This door keeps two battery modules in a rack UPS and carries its display. Datum: middle of the case's lower front edge; x right, y rearward, z up, in mm.

- Bay opening: x 8–206, z 27–150, in a 1.2 panel with its face at y 0.
- Hinge cover, ending at x 19: four 4 mm shoulders at x −6.5 and 12, z 59 and 115, hold the door's face at y −5. The door slides 8 left on them to unlock, then swings 90° with the cover.
- Display: pivots on a 4 mm shoulder at x 160, z 87. Its 9 mm peg, 18 to the left, turns 90° upward.
- Grip: lies on the face, with 4.2 holes at x 46, z 71.5 and 102.5.
- Modules: lips at y 3.7; plugs part after 6 of travel. Handles reach up to z 45, leads down to z 129.

Someone may tug the right module, at x 156.5, with 90 N. Indoors; 4,000 a year.

Handles and leads leave a band from z 45 to 129, so the door is a strap 80 mm high across both modules, pressed from 1.2 mm DC01 steel.

Its edges fold back by 7.8 mm. They end 0.9 mm ahead of the modules' lips, long before a plug can part, and they make the strap stiff. A 90 N tug bends it with 90 × 144.5 × 51.5 / 196 = 3,400 N·mm. The folded section has 41 mm³, which gives 83 MPa; a flat one would reach 180 MPa or more, where this steel may yield.

At the right a tongue 46 mm high lies behind the opening's edge and overlaps it by 4 mm. The 8 mm slide draws it 4 mm clear. Four slots run on the shoulders, and two half-sheared pegs meet the hinge cover's edge after exactly 8 mm.

Two more pegs place the grip for welding. A curved slot, 9.4 mm wide, guides the display's peg and stops it at both ends.

One progressive die pierces, raises the pegs and folds. Powder coat follows once the grip is on.

CAD program (FreeCAD, mm):

```python
"""Door."""

import math

import FreeCAD as App
import Part
from FreeCAD import Vector

BOTH = (-1, 1)
CLEARANCE = {3: 3.4, 4: 4.5, 5: 5.5}
SHOULDER_HOLE = 4.2
HEIGHT = 174
T = 1.2
MID = HEIGHT / 2
RELIEF, SEAM = 3, 0.2
HOOD_X = (-26, 19)
DOOR_X, DOOR_Y, DOOR_H, DOOR_FLANGE = (37, 199), -5, 80, 7.8  # the flanges stop a module before its plug can part
DOOR_TAIL_X, DOOR_TONGUE, DOOR_TONGUE_Y = -11, (11, 46), T + 0.6
DOOR_SLIDE = 8
DOOR_STOPS, GRIP_PEGS = [(HOOD_X[1] + DOOR_SLIDE + 2, MID + s * 23) for s in BOTH], [(46, MID + s * 15.5) for s in BOTH]
DOOR_PEG, DOOR_PEGS = (4, 0.7), DOOR_STOPS + GRIP_PEGS
DOOR_MARK, DOOR_MARK_AT = (8, 0.3), (85, 60)
SLIDE_PINS = [(x, s * 28) for x in (12, -6.5) for s in BOTH]
POD_X = 160
PEG_R, PEG_D, POD_SWIVEL = 18, 9, 90  # clockwise from the front, for a tower that stands on the left wall


def plane_x(x):
    """Sketches in y and z; extrudes to the right."""
    return App.Placement(Vector(x, 0, 0), App.Rotation(Vector(1, 1, 1), 120))


def plane_z(z):
    return App.Placement(Vector(0, 0, z), App.Rotation())


def rounded(points, radii):
    """A face with square corners, each rounded to its radius."""
    corners = []
    for i, (p, r) in enumerate(zip(points, radii)):
        a = (points[i - 1] - p).normalize()
        b = (points[(i + 1) % len(points)] - p).normalize()
        corners.append((p + a * r, p + (a + b) * (r * (1 - math.sqrt(0.5))), p + b * r))
    edges = []
    for i, (start, middle, end) in enumerate(corners):
        if radii[i]:
            edges.append(Part.Arc(start, middle, end).toShape())
        edges.append(Part.LineSegment(end, corners[(i + 1) % len(corners)][0]).toShape())
    return Part.Face(Part.Wire(edges))


def bent(plane, line, t=T):
    """The section of a bent sheet: one face follows the line, and the metal lies to its left. The bends are square, with an inner radius of t."""
    near = [Vector(x, y, 0) for x, y in line]
    ways = [(b - a).normalize() for a, b in zip(near, near[1:])]
    lefts = [Vector(-way.y, way.x, 0) for way in ways]
    far = [p + (a + b) * (t / (1 + a.dot(b))) for p, a, b in zip(near, lefts[:1] + lefts, lefts + lefts[-1:])]
    near_radii = [0] + [2 * t if a.cross(b).z > 0 else t for a, b in zip(ways, ways[1:])] + [0]
    far_radii = [3 * t - r if r else 0 for r in near_radii]
    section = rounded(near + far[::-1], near_radii + far_radii[::-1])
    section.Placement = plane
    return section


def discs(y, d, spots, depth):
    """Discs that reach from y to the front."""
    return [Part.makeCylinder(d / 2, depth, Vector(x, y, z), Vector(0, -1, 0)) for x, z in spots]


def opening(*curves):
    """A cutter through the sheet, from its back to the front."""
    return Part.Face(Part.Wire([curve.toShape() for curve in curves])).extrude(Vector(0, -T, 0))


def slot(x, z, length, d):
    """A straight slot; x and z are the centre of its left end."""
    r = d / 2
    a, b = Vector(x, back, z), Vector(x + length, back, z)
    side, up = Vector(r, 0, 0), Vector(0, 0, r)
    return opening(
        Part.LineSegment(a - up, b - up),
        Part.Arc(b - up, b + side, b + up),
        Part.LineSegment(b + up, a + up),
        Part.Arc(a + up, a - side, a - up),
    )


def arc_slot(x, z, radius, start, swivel, d):
    """A slot that runs clockwise around x and z."""
    def at(r, angle):
        angle = math.radians(angle)
        return Vector(x + r * math.cos(angle), back, z + r * math.sin(angle))

    def tip(angle, way):
        turn = math.radians(way)
        return at(radius, angle) + Vector(math.cos(turn), 0, math.sin(turn)) * (d / 2)

    inner, outer = radius - d / 2, radius + d / 2
    middle, end = start - swivel / 2, start - swivel
    return opening(
        Part.Arc(at(inner, start), at(inner, middle), at(inner, end)),
        Part.Arc(at(inner, end), tip(end, end - 90), at(outer, end)),
        Part.Arc(at(outer, end), at(outer, middle), at(outer, start)),
        Part.Arc(at(outer, start), tip(start, start + 90), at(inner, start)),
    )


def block(x, y, z):
    """A box between two values on each axis."""
    return Part.makeBox(x[1] - x[0], y[1] - y[0], z[1] - z[0], Vector(x[0], y[0], z[0]))


(left, right), back, flat = DOOR_X, DOOR_Y + T, DOOR_H / 2 - RELIEF
low, high, edge = MID - DOOR_H / 2, MID + DOOR_H / 2, DOOR_Y + DOOR_FLANGE
reach, tongue = DOOR_TONGUE

door = bent(plane_x(left), [(edge, high), (DOOR_Y, high), (DOOR_Y, low), (edge, low)]).extrude(Vector(right - RELIEF - left, 0, 0))
door = door.fuse(bent(plane_z(MID - flat), [(DOOR_TAIL_X, DOOR_Y), (right, DOOR_Y), (right, edge)]).extrude(Vector(0, 0, 2 * flat))).removeSplitter()
# the tongue locks behind the edge of the bay's opening
door = door.cut(block((right - RELIEF, right), (DOOR_Y, edge), (MID - tongue / 2 - T, MID + tongue / 2 + T)))
tongue_line = [(left, DOOR_Y), (right, DOOR_Y), (right, DOOR_TONGUE_Y), (right + reach, DOOR_TONGUE_Y)]
door = door.fuse(bent(plane_z(MID - tongue / 2), tongue_line).extrude(Vector(0, 0, tongue))).removeSplitter()
ends = [
    e for e in door.Edges
    if abs(e.Length - T) < 0.01
    and (e.CenterOfMass.x < DOOR_TAIL_X + 0.01 or e.CenterOfMass.x > right + reach - 0.01)
]
door = door.makeFillet(4, ends)

openings = [slot(x, MID + rise, DOOR_SLIDE, SHOULDER_HOLE) for x, rise in SLIDE_PINS]
openings += discs(back, SHOULDER_HOLE, [(POD_X, MID)], T)
openings.append(arc_slot(POD_X, MID, PEG_R, 180, POD_SWIVEL, PEG_D + 2 * SEAM))
openings += discs(back, CLEARANCE[4], [(92, MID + 22)], T)
door = door.cut(openings)
for (d, rise), spots in ((DOOR_PEG, DOOR_PEGS), (DOOR_MARK, [DOOR_MARK_AT])):  # half-sheared pegs, and a shallow disc
    door = door.fuse(discs(DOOR_Y, d, spots, rise))
    door = door.cut(discs(back, d, spots, rise))

result = door.removeSplitter()
Part.show(result)
```
